One half of a pair of binoculars turns on a brass axle, and may tilt on it by no more than one minute of arc each way, or the user sees double. That half has only two thin knuckles to offer, 2.5 mm thick, bored 12.5 mm, with outer faces 47.3 mm apart. Design the bearing between them and the axle. From 0.3 mm behind the rear knuckle's outer face, the axle tapers forward 1:50 from 10.99 mm for 36.5 mm, then runs on at 9.99 mm. A friction washer, 0.6 mm thick with a 12.6 mm bore, lies against each outer face and needs centring; beyond it is the other half's knuckle, which must not be touched. The washers squeeze the knuckles together with up to 530 N. 12,000 a year.

Two short bores would let the half tilt, so one tube joins both knuckles and gives the axle a long seat. Its bore tapers 1:50 from 11 mm at the rear to 10.25 mm, and clears the axle's straight front part. It is bored small and lapped to its own axle until 0.01 mm of play is left: 0.01 / 36.5 is 0.94 minutes.

The tube is turned from aluminium 6061 and anodised, with the seat masked. Its outside is 12.47 mm, which leaves a thin film for adhesive in the 12.5 mm knuckles. If the bond at one knuckle took all 530 N, it would see 530 / (π × 12.5 × 2.5) = 5.4 MPa.

At 47.9 mm long it stands 0.3 mm out of each knuckle. That centres the washers, and stops 0.3 mm short of the other half.

The model, in OpenSCAD:

```openscad
// Spacer tube. Bonded through both knuckles of the right housing; its bore is the taper's seat, and its ends carry the washers.
//
// Z runs rearward from the binoculars' front covers; the rear knuckle's outer face is at Z = 58.9.

$fn = 96;

KNUCKLE_T = 2.5;
WASHER_T = 0.6;
ARM_T = 2 * KNUCKLE_T + WASHER_T;
FRONT_ARM = 8.5;  // outer faces of the other half's knuckles
REAR_ARM = 62;
ARMS = [[FRONT_ARM, FRONT_ARM + ARM_T], [REAR_ARM - ARM_T, REAR_ARM]];
KNUCKLES = [[ARMS[0][1] - KNUCKLE_T, ARMS[0][1]],
            [ARMS[1][0], ARMS[1][0] + KNUCKLE_T]];
AXLE_REAR_D = 11;
TAPER = 1 / 50;
TAPER_L = 37.5;
TUBE_D = 12.5;
TUBE_PILOT = 0.3;
TUBE_PLAY = 0.03;
CHAMFER = 0.15;

TUBE_Z = KNUCKLES[0][0] - TUBE_PILOT;
TUBE_END = KNUCKLES[1][1] + TUBE_PILOT;
TAPER_Z = TUBE_END - TAPER_L;
TAPER_D = AXLE_REAR_D - TAPER * TAPER_L;

// A round body from the [diameter, z] corners of its section.
module spun(outline) {
    rotate_extrude()
        polygon([for (p = outline) [p[0] / 2, p[1]]]);
}

module seat() {
    d = TUBE_D - TUBE_PLAY;
    spun([
        [TAPER_D, TUBE_Z],
        [d - 2 * CHAMFER, TUBE_Z],
        [d, TUBE_Z + CHAMFER],
        [d, TUBE_END],
        [AXLE_REAR_D, TUBE_END],
        [TAPER_D, TAPER_Z]
    ]);
}

seat();
```
